This part grips a conveyor shaft and stops a sprocket from sliding along it. One bought screw draws it tight. Positions are from the shaft's axis.

- Shaft: soft 304 stainless, 53.975 mm +0/-0.051, plain, not to be marked. The part goes on over a free end and is moved a few times a year.
- Screw: 5/16-24 UNF × 1 in socket head, head 11.9 × 7.9 mm, fillet under the head up to 8.81 mm across. Its axis is square to the shaft and 34.9 mm out; the head bears 10 mm above the shaft's axis.
- Screw tension: 9 to 12.8 kN.
- Sprocket hub: 76 mm across, bearing on one face, which must run true within 0.1 mm. Thrust 6 kN without creep.
- Room: 25 mm along the shaft, 100 mm turning circle.
- Mass: under 480 g.
- Fresh water and neutral detergent, 5 to 80 °C.
- 5,000 a year.

Friction must hold 6 kN without marking a soft shaft, so the part is a ring that closes all round it. One 2.5 mm slit makes two jaws, and the 14.3 mm wall opposite bends as the hinge. With the bore at +0.076/-0 mm, the slit closes about 0.4 mm on the smallest shaft, so the jaws stay apart.

The upper jaw has a flat 13 mm counterbore for the head and an 8.5 mm clearance hole. The lower jaw is tapped through, with 12.2 mm of closed thread. A width of 19.05 mm leaves 3 mm on each side of the counterbore, and an 82.55 mm rim keeps the ring near 430 g.

It is turned from annealed 303 bar, which is stainless for the fresh rinse water, cuts freely and has no drawing stress to spring the bore when slit. Bore and hub face are cut in one chucking for squareness, and a fine ring groove marks that face. Milling follows, with the slit last.

CAD program (build123d, mm):

```python
"""Collar."""

from build123d import *

BORE = 2.125 * IN  # takes 2-1/8 in shafting; +0.003/-0 in
OUTSIDE = 3.25 * IN
WIDTH = 0.75 * IN
RIM_CHAMFER = 0.8
BORE_CHAMFER = 0.5
MID_WALL = (BORE + OUTSIDE) / 4
GROOVE_WIDTH = 0.8  # marks the face that is square to the bore
GROOVE_DEPTH = 0.3  # to a flat floor
SLIT = 2.5
SCREW_OFFSET = 1.375 * IN
SEAT_HEIGHT = 10
COUNTERBORE = 13
CLEARANCE_HOLE = 8.5
COUNTERSINK = 8.9  # clears the fillet under the head, 8.81 at most to ASME B18.3
LEAD_IN = 0.3  # the clearance hole runs on into the lower jaw, so the thread starts clear of the slit
DRILL_POINT = 140  # degrees, the cone that leads the screw into the thread
THREAD_START = SLIT / 2 + LEAD_IN
THREAD = 5 / 16 * IN

with BuildPart() as collar:
    with BuildSketch() as section:
        with Locations((MID_WALL, 0)):
            Rectangle((OUTSIDE - BORE) / 2, WIDTH)
        chamfer(section.vertices().group_by(Axis.X)[-1], RIM_CHAMFER)
        chamfer(section.vertices().group_by(Axis.X)[0], BORE_CHAMFER)
        with Locations((MID_WALL, -WIDTH / 2)):
            Rectangle(GROOVE_WIDTH, GROOVE_DEPTH, align=(Align.CENTER, Align.MIN), mode=Mode.SUBTRACT)
    revolve(axis=Axis.Y)

    # Upper jaw: head seat and clearance hole
    with BuildSketch(Plane.XY.offset(SEAT_HEIGHT)), Locations((SCREW_OFFSET, 0)):
        Circle(COUNTERBORE / 2)
    extrude(amount=OUTSIDE / 2, mode=Mode.SUBTRACT)
    with Locations((SCREW_OFFSET, 0, SEAT_HEIGHT)):
        CounterSinkHole(CLEARANCE_HOLE / 2, COUNTERSINK / 2, SEAT_HEIGHT, counter_sink_angle=90)

    # Lower jaw: lead-in, then tapped through, 5/16-24 UNF-2B
    with Locations((SCREW_OFFSET, 0, -THREAD_START)):
        CounterSinkHole(THREAD / 2, CLEARANCE_HOLE / 2, OUTSIDE / 2, counter_sink_angle=DRILL_POINT)

    # Slit
    with Locations((OUTSIDE / 2, 0, 0)):
        Box(OUTSIDE, 2 * WIDTH, SLIT, mode=Mode.SUBTRACT)

result = collar.part
```
